The deck is the floor of a table-top toy excavator and ties everything else together. Datum: its centre, x forward.

All neighbours arrive with tabs 18 mm wide, 3 mm thick and 3 mm long:
- from below, two rails at x ±70, y ±68.5 (lengthwise) and a cross member at 0, 0 (crosswise);
- from above, control box walls at x −109 and −44, y ±46 (crosswise), and arm brackets at x 36 and 86, y ±14.3 (lengthwise).

The rails' ends rise 120.3 mm ahead of and behind the centre. The base may be 170 mm wide.

A 5 mm water tube goes down at x −14, runs below and comes up to a syringe that swivels at x 86. There its line crosses the deck anywhere from x 66 to 100.

A stalled thumb pushes the box forward with 45 N, 12 mm above the deck. We need 1,500 a year, indoors.

Thirteen tabs and a tube have to pass through one flat piece, so this is a laser job in 3 mm MDF. The board's thickness equals the tabs' length, which leaves their ends flush.

The length is 240 mm, 0.3 mm clear of the rails' ends at front and rear. The width of 150 mm leaves 5 mm of board outside the rail slots and stays inside the 170 mm allowed.

Each slot is 18.2 × 3.05 mm: a close fit across the board, where squareness comes from, and easier along it. PVA in these slots carries the thumb's push into the rails.

The tube goes down through a 10 mm hole, which leaves 7 mm of board before the cross member's slot. It comes up through a slot 10 mm wide from x 56 to 104. That covers its sweep of 66 to 100 with the tube's own radius added, and still leaves over 7 mm to the bracket slots.

The part in CadQuery (millimetres):

```python
"""Deck."""

import cadquery as cq

T = 3
SLOT_PLAY, SLOT_END_PLAY = 0.05, 0.2  # across the board, set with a test comb for each batch; along the slot
BIG_TAB = 18
SIDE_PLAY = 0.5  # between nested plates, a side
DECK_L = 240
DECK_W = 150
RAIL_GAP = 134
RAIL_TAB_X = 70
RAIL_Y = (RAIL_GAP + T) / 2
TUBE_HOLE_D, TUBE_HOLE_X = 10, -14
TUBE_SLOT_X = 80
TUBE_SLOT_L = 48
BOX_FRONT_X = -44
BOX_GAP = 62
BOX_REAR_X = BOX_FRONT_X - BOX_GAP - T
BOX_TAB_Y = 46
STICK_GAP = 11
BOOM_GAP = STICK_GAP + 2 * (T + SIDE_PLAY)
CORK_T = 0.8  # a friction washer on the -y side of the boom's foot; as much is left free on the +y side, for thicker board
CHEEK_GAP = BOOM_GAP + 2 * (T + CORK_T)
CHEEK_TAB_XS = (36, 86)

slot_l, slot_w = BIG_TAB + SLOT_END_PLAY, T + SLOT_PLAY

rails = [(x, y) for x in (-RAIL_TAB_X, RAIL_TAB_X) for y in (-RAIL_Y, RAIL_Y)]
walls = [(x, y) for x in (BOX_REAR_X, BOX_FRONT_X) for y in (-BOX_TAB_Y, BOX_TAB_Y)]
cheeks = [(x, side * (CHEEK_GAP + T) / 2) for x in CHEEK_TAB_XS for side in (-1, 1)]

deck = (
    cq.Workplane("XY", origin=(0, 0, -T / 2))
    .rect(DECK_L, DECK_W)
    .pushPoints([*rails, *cheeks])
    .rect(slot_l, slot_w)
    .pushPoints([*walls, (0, 0)])
    .rect(slot_w, slot_l)
    .pushPoints([(TUBE_HOLE_X, 0)])
    .circle(TUBE_HOLE_D / 2)
    .pushPoints([(TUBE_SLOT_X, 0)])
    .slot2D(TUBE_SLOT_L, TUBE_HOLE_D)
    .extrude(T)
)

result = deck
```
